The leads of three current sensors run forward in a groove along the flank of a circuit breaker's insulating housing. The housing is split, and its joint crosses the groove right beside a pole at 690 V. This part keeps that joint away from the leads.

- Recess for it: 9.8 mm high, 8.3 mm deep from the flank, 28.4 mm long to each side of the joint.
- Before and behind the recess the groove is 8 mm high and 7.5 mm deep. Three cables of 3.2 mm must not catch on a step.
- The leads are laid in from the flank; an earthed steel cheek then closes the groove.
- Between joint and leads: at least 14 mm over surfaces and 8 mm through air.
- The material must put itself out after a flame.
- One in each breaker, 2,000 a year.

The joint can't be moved, so an unbroken wall has to cross it. The liner is a U-shaped channel, 56 mm long, that reaches 28 mm to each side. Behind its three walls, anything creeping from the joint to the leads has to go round its end, which is twice the 14 mm asked for. Its open side alone falls short, so the leads need a sleeve there.

The wall is 0.8 mm. That leaves 8 mm of height inside, flush with the groove before and behind, so the cables meet no step. Outside, the channel is 9.6 mm high and has 0.1 mm above and below in its recess. I bed it in silicone, which closes these gaps. The open side lets the leads be laid in.

But the joint also comes out on the flank, above and below the recess. From there it is only 0.1 + 0.8 = 0.9 mm over the channel's open edge to the leads, where 14 mm over surfaces and 8 mm through air are asked for, and the silicone in the recess doesn't stop that. So I ask the designer of the sensors' harness for one common flame-retardant shrink sleeve round the three cables, 56 mm long, centred on the joint, with a wall of at most 0.5 mm, shrunk on before they are laid in. Until the harness has it, no breaker may be built. With it, the way over the housing and round the sleeve's end is 28 mm on this side too. The steel cheek bridges that way, for it lies on the joint and along the cables beyond the sleeve. There only its earthing guards the leads: what creeps onto the cheek runs off to earth. Bundled in a triangle, the cables measure 6.4 x 6.0 mm, and 7.4 x 7.0 mm with the sleeve, which still goes into the channel's 8 x 7.4 mm. The sleeve belongs to the harness, so the model below shows the channel alone.

The section is the same all along, and a year's need is only 2,000 x 0.056 = 112 m. An extruded channel of flame-retardant PC-ABS, sawn to length, needs just a simple die and no mould.

The part in FreeCAD (millimetres):

```python
"""Duct liner."""

import FreeCAD as App
import Part
from FreeCAD import Vector

CASE_HALF = 143
CASE_SPLIT = 244
DUCT_X, DUCT_Z = (-CASE_HALF, 7.5 - CASE_HALF), (60, 68)
LINER_T, LINER_Y = 0.8, (CASE_SPLIT - 28, CASE_SPLIT + 28)


def liner_section():
    (mouth, floor), (low, high) = DUCT_X, DUCT_Z
    return [(mouth + 0.1, low), (floor, low), (floor, high), (mouth + 0.1, high), (mouth + 0.1, high + LINER_T), (floor + LINER_T, high + LINER_T),
            (floor + LINER_T, low - LINER_T), (mouth + 0.1, low - LINER_T)]


def make_duct_liner():
    """An insulating channel, bedded in silicone, that bridges the casings' joint between the first pole and the sensors' leads.
    Drawn in its place in the breaker: the flank is x = -143, the joint y = 244, and z points up."""
    start, end = LINER_Y
    points = [Vector(x, start, z) for x, z in liner_section()]
    section = Part.Face(Part.makePolygon(points + points[:1]))
    return section.extrude(Vector(0, end - start, 0))


result = make_duct_liner()
Part.show(result)
```
